The right leg of a toy robot turns in this part, which is caught in the torso's side wall. Positions are from the hip axis, and outward from the torso's middle. The wall lies 25.3 to 27 out, with an opening 25.1 long and 17.1 high centred 1 above the axis; ribs end at 23.2, and parts are laid in from the rear. A 12 mm trunnion runs through, its hub ending at 23.15; the leg's flat face lies at 27.6 and swings ±10°. A levelling link, 3 thick with a 4.2 bore, turns 8.5 behind and 3 above the axis, centred 36 out. A motor plug of 3.2 × 4.25 must pass 9.2 ahead and 1.8 below. A 70 N pull on the foot, 49 below, must end on a stop in the leg, 9 from the axis. 100,000 a year.

A pulled foot puts 70 × 49 / 9 = 380 N on the stop, so this bearing is moulded in glass-filled nylon. A pad fills the wall's opening, and a flange 1.9 mm thick lies in the channel behind it; closing the torso locks both without screws.

The 12.2 mm bore sits 0.08 below the hip axis, which offsets the play that the body's weight takes up. One post carries the link and stops the leg. Its foot is an arc 4.4 mm wide that spreads 22° either way, about 45 mm², so the stop load shears it at only 8 MPa. It tapers outward to a 4 mm pin for the link. A groove from behind cores the post's root. A window of 3.7 × 4.9 mm passes the plug.

The model, in build123d:

```python
"""Right hip plate."""

import math
from functools import cache
from build123d import *

DRAFT = 0.6  # degrees, on the pad, the plug's window and the groove
RUN = 0.2  # running clearance on a diameter
SET_OFF = 0.08  # the bore lies below the hip axis by the play that the body's weight takes up, so that the robot stands upright
LEAD_IN = 0.4
LEG_X = 36
HIP_WALL = (25.3, 27)
LINK_OFFSET = (8.5, 3)
LINK_PIN_D = 4
LINK_THICK = 3
HIP_POST_WIDTH, HIP_POST_SPREAD, HIP_POST_END = 4.4, 22, 39.2  # its foot spreads so many degrees either way round the hip axis
TRUNNION_D = 12
PLUG_WINDOW_AT, PLUG_WINDOW = (-9.2, -1.8), (3.7, 4.9)  # passes a two-way Molex PicoBlade plug, 3.2 x 4.25
HIP_PLATE_X, HIP_PAD, HIP_PAD_Z, HIP_FLANGE, HIP_FLANGE_Z = 23.3, (25, 17), 1, (29.5, 16), 3.5


def slope(degrees):
    return math.tan(math.radians(degrees))


def rod(start, end, d, draft=0):
    """A round bar of diameter d at start, which widens toward end by the draft."""
    way = Vector(end) - Vector(start)
    plane = Plane(start, z_dir=way)
    if draft:
        return Solid.make_cone(d / 2, d / 2 + way.length * slope(draft), way.length, plane)
    return Solid.make_cylinder(d / 2, way.length, plane)


def drawn(outline, plane, length, angle=DRAFT):
    """An outline drawn from a plane along its normal, narrowing by the draft."""
    with BuildPart() as prism:
        with BuildSketch(plane):
            add(outline)
        extrude(amount=length, dir=plane.z_dir)
        draft([face for face in prism.faces() if abs(face.normal_at().dot(plane.z_dir)) < 0.1], plane, angle)
    return prism.part


def lead_in(at, way, d, size=LEAD_IN):
    """The chamfer at the mouth of a bore that runs from at along way."""
    at, way = Vector(at), Vector(way).normalized()
    return rod(at + way * (size + 0.1), at, d - 0.2, 45)


def bore(start, end, d, size=LEAD_IN):
    """A straight bore with a lead-in at its start."""
    return rod(start, end, d).fuse(lead_in(start, Vector(end) - Vector(start), d, size))


def hip_arc(spread, width):
    """A slot round the hip axis, through the link's pin and so many degrees to either side of it."""
    radius, angle = math.hypot(*LINK_OFFSET), math.degrees(math.atan2(LINK_OFFSET[1], LINK_OFFSET[0]))
    with BuildSketch() as slot:
        with BuildLine(mode=Mode.PRIVATE) as path:
            CenterArc((0, 0), radius, angle - spread, 2 * spread)
        SlotArc(path.wire(), width)
    return slot.sketch


def plug_window(z):
    """The window through which the motor's finished lead passes, beside the hip axis at height z."""
    with BuildSketch() as window:
        with Locations((PLUG_WINDOW_AT[0], z + PLUG_WINDOW_AT[1])):
            RectangleRounded(*PLUG_WINDOW, 0.6)
    return window.sketch


@cache
def make_left_hip_plate():  # about the hip axis
    face, shoulder = HIP_WALL[1] + 0.4, LEG_X - LINK_THICK / 2 - 0.3
    with BuildPart() as plate:
        with BuildSketch(Plane.YZ.offset(HIP_PLATE_X)):
            with Locations((0, HIP_FLANGE_Z)):
                RectangleRounded(*HIP_FLANGE, 2)
        extrude(amount=HIP_WALL[0] - 0.1 - HIP_PLATE_X)
        chamfer(plate.edges().filter_by(Plane.YZ), LEAD_IN)
        with BuildSketch(Plane.YZ.offset(HIP_PLATE_X)):
            with Locations((0, HIP_PAD_Z)):
                RectangleRounded(*HIP_PAD, 1.5)
        extrude(amount=face - HIP_PLATE_X, taper=DRAFT)
        add(bore((HIP_PLATE_X, 0, -SET_OFF), (HIP_WALL[1] + 1, 0, -SET_OFF), TRUNNION_D + RUN, 0.3), mode=Mode.SUBTRACT)
        with BuildSketch(Plane.YZ.offset(HIP_PLATE_X)):
            add(plug_window(0))
        extrude(amount=face - HIP_PLATE_X, taper=-DRAFT, mode=Mode.SUBTRACT)
        for x, spread, width in ((face, HIP_POST_SPREAD, HIP_POST_WIDTH), (shoulder, 6, HIP_POST_WIDTH - 0.15)):  # the post carries the link and stops the leg
            with BuildSketch(Plane.YZ.offset(x)):
                add(hip_arc(spread, width))
        loft()
        add(drawn(hip_arc(HIP_POST_SPREAD, HIP_POST_WIDTH - 2.6), Plane.YZ.offset(HIP_PLATE_X), 3), mode=Mode.SUBTRACT)
        add([rod((HIP_POST_END - LEAD_IN, *LINK_OFFSET), (shoulder, *LINK_OFFSET), LINK_PIN_D), rod((HIP_POST_END - LEAD_IN, *LINK_OFFSET), (HIP_POST_END, *LINK_OFFSET), LINK_PIN_D, -45)])
    return plate.part


part = make_left_hip_plate()
plane = Plane.YZ

with BuildPart() as other:
    add(part)
    mirror(about=plane, mode=Mode.REPLACE)

result = other.part
```
